An upright extraction duct of 2 mm sheet stands on the flat top of a dust hood and is lifted off now and then for service. The hood's opening is 396 mm wide and reaches 110 mm out from the machine's back cover. The duct's front is a plate that stands on the hood and lies flat on that cover, held by six M6 screws in 6.6 mm holes to its upper half, which comes off with the duct; the lower half carries the hood, and M8 screws in 9 mm holes hold both halves. The duct's other three walls, 400 mm wide and 112 mm deep outside, end 1.6 mm above the hood. Design the seal for these three edges, 40 a year. It works against 1.5 kPa of suction in dry grinding dust with traces of oil.

Only three sides have a gap, so the seal is a U and stays open toward the cover. I cut it by laser from 2 mm NBR sheet, which stands the oil traces. The duct's edge presses it from 2 to 1.6 mm, enough to close against 1.5 kPa. The three edges bear on 1232 mm², and at about 0.9 MPa for rubber of 60 Shore A that takes up to 1.1 kN, while the duct weighs only some 300 N, or 750 N with the upper half of the cover. It must therefore be pressed down until its front plate stands on the hood, and held there while its six screws, or those of the half cover, are tightened; they then keep the rubber from lifting it.

A sheet edge of 2 mm is a narrow thing to seal on. The strip is therefore 14 mm wide: its inner edge is flush with the inside of the duct, so nothing hangs into the air stream, and 12 mm lie outside. These 12 mm take up a shift outward only: a wall that lands 2 mm inward is off the rubber, and the seal is open. The duct's screws allow a shift of 0.3 mm in their holes, and those of each half of the cover 0.5 mm, 1.3 mm in all, so at least 0.7 mm of each wall stays on the strip when the duct is set down again. The strip's width also gives glue enough area to hold the gasket on the hood when the duct is lifted. The two outer corners are rounded to 6 mm so that they do not peel.

The model, in build123d:

```python
"""Gasket under the extraction duct.

The origin is the machine's: the back cover's outer face lies at y = 746, the hood's top at z = 1085, and the duct's middle at x = 0.
"""

from build123d import *

X = Vector(1, 0, 0)
Y = Vector(0, 1, 0)
Z = Vector(0, 0, 1)
HERE = Location()
COL_Y = 740
GASKET_T = 2
SHEET = 2
REAR_COVER_T = 6
DUCT_Y = COL_Y + REAR_COVER_T
DUST_HOOD_Z = (775, 1085)
RISER_X = 200
RISER_Y = 858


def outline(*corners):
    """A polygon; a third number rounds that corner."""
    with BuildSketch() as sketch:
        Polygon(*[c[:2] for c in corners], align=None)
        for c in corners:
            if len(c) > 2:
                fillet(sketch.vertices().sort_by_distance((c[0], c[1], 0))[0], c[2])
    return sketch.sketch


def symmetric(*corners):
    """An outline from its right half."""
    return outline(*corners, *[(-c[0], *c[1:]) for c in reversed(corners) if c[0]])


def prism(sketch, axis, span, mode=Mode.ADD, frame=HERE):
    """Extrudes a sketch in (y, z), (x, z) or (x, y) along the third axis, over the span."""
    plane, way = {"x": (Plane.YZ, X), "y": (Plane.XZ, Y), "z": (Plane.XY, Z)}[axis]
    start = frame * Pos(way * min(span)) * plane.location
    extrude(sketch.moved(start), amount=max(span) - min(span), dir=(frame * Pos(way)).position - frame.position, mode=mode)


span = (DUST_HOOD_Z[1], DUST_HOOD_Z[1] + GASKET_T)
with BuildPart() as part:
    prism(symmetric((RISER_X + 12, RISER_Y + 12, 6), (RISER_X + 12, DUCT_Y + SHEET), (RISER_X - SHEET, DUCT_Y + SHEET), (RISER_X - SHEET, RISER_Y - SHEET)), "z", span)

result = part.part
```
